- Adapts the 25 mm weight peg of a leg lever to Olympic plates bored 50.4 to 51 mm. It comes off when small-hole plates are used.
- Datum: the outer face of the stop disc on the peg. The disc is 60 mm across; the peg runs on for 195 mm, with a plug head 3 mm thick on its end.
- A steel set collar on the peg, 40 mm outside, fills 7 to 23 mm from the datum. It goes into the sleeve first.
- An M8 set screw enters from the side, 15 mm from the datum, through the collar into the peg. Its outer end should hold the sleeve.
- A spring collar for a 48 mm bar keeps the plates on.
- Load: 45 kg of plates, slid on and off daily. Indoors, sweat.
- 2,000 a year.

The spring collar asks for 48 mm outside, which leaves the plates 2.4 to 3 mm of play. Filling the space down to a 25 mm peg with solid plastic would make a wall over 11 mm thick, so I mould a shell with six inner ribs.

The shell is 212 mm long and closed at its outer end. Its wall grows from 2 mm at the mouth to nearly 4 mm, because the long core needs draft. The mould parts lengthwise, so the outside stays a true cylinder.

The ribs, 1.5 mm thick at the mouth, step inward twice:

- to 23 mm depth they fit round the set collar, and the first step stops it;
- from 165 mm they close to 26 mm and carry the peg's tip, with a cone to lead it in.

The plates' weight thus reaches the peg near both ends. An 8.2 mm hole, 15 mm from the mouth, takes the set screw's end. Polypropylene is tough, slides easily and ignores sweat.

The part in FreeCAD (millimetres):

```python
"""Plate sleeve."""

import FreeCAD as App
import Part
from FreeCAD import Vector
from math import radians, tan

ROUND = 25
WALL = 2
ADAPTER_D, ADAPTER_L = 48, 212  # for Olympic plates bored 50.4 to 51
ADAPTER_RIB = 1.5
ADAPTER_RIBS = 6
TIP_SEAT = 165
SET_SCREW_AT = 15
SET_SCREW_HOLE = 8.2
RING_D = 40
RING_W = 16

UP = Vector(0, 0, 1)

# Its ribs step in twice: they seat the set collar, stop it, and carry the peg's tip
r, draft = ADAPTER_D / 2, 0.5
heights = (0, SET_SCREW_AT + RING_W / 2, TIP_SEAT, ADAPTER_L - 3)
shoulder = ADAPTER_L - 0.5
profile = Part.makePolygon(
    [Vector(0, 0, 0), Vector(r, 0, 0), Vector(r, 0, shoulder), Vector(0, 0, ADAPTER_L), Vector(0, 0, 0)]
)
part = Part.Face(profile).revolve(Vector(0, 0, 0), UP, 360)
rim = [e for e in part.Edges if all(abs(v.Z - shoulder) < 1e-6 for v in e.Vertexes)]
part = part.makeFillet(1.5, rim)

# One rib along +X, thicker towards the top, with its inner corners rounding as it grows
pieces = []
for start, end, bore in zip(heights, heights[1:], (RING_D + 0.6, RING_D - 2, ROUND + 1)):
    gain = start * tan(radians(draft))
    growth = (end - start) * tan(radians(draft))
    x, y = bore / 2, ADAPTER_RIB / 2 + gain
    web = Part.makePolygon(
        [
            Vector(x, -y, start),
            Vector(x, y, start),
            Vector(x, y + growth, end),
            Vector(x, -y - growth, end),
            Vector(x, -y, start),
        ]
    )
    pieces.append(Part.Face(web).extrude(Vector(r - x, 0, 0)))
    nose = Part.makePolygon(
        [Vector(x, -y, start), Vector(x, -y, end), Vector(x - growth, -y, end), Vector(x, -y, start)]
    )
    pieces.append(Part.Face(nose).extrude(Vector(0, 2 * y, 0)))
    for side, angle in ((y, 90), (-y, 180)):
        corner = Vector(x, side, start)
        cone = Part.makeCone(0, growth, end - start, corner, UP, 90)
        pieces.append(cone.rotated(corner, UP, angle))
rib = pieces[0].multiFuse(pieces[1:]).removeSplitter()

depth = heights[-1]
cavity = Part.makeCone(r - WALL, r - WALL - depth * tan(radians(draft)), depth)
cavity = cavity.cut(
    [rib.rotated(Vector(0, 0, 0), UP, i * 360 / ADAPTER_RIBS) for i in range(ADAPTER_RIBS)]
)
part = part.cut(cavity.rotated(Vector(0, 0, 0), UP, 180 / ADAPTER_RIBS))
part = part.cut(Part.makeCone(ROUND / 2 + 4, ROUND / 2 - 1, 10, Vector(0, 0, TIP_SEAT)))
part = part.cut(
    Part.makeCylinder(SET_SCREW_HOLE / 2, 2 * WALL, Vector(r, 0, SET_SCREW_AT), Vector(-1, 0, 0))
)

result = part
Part.show(result)
```
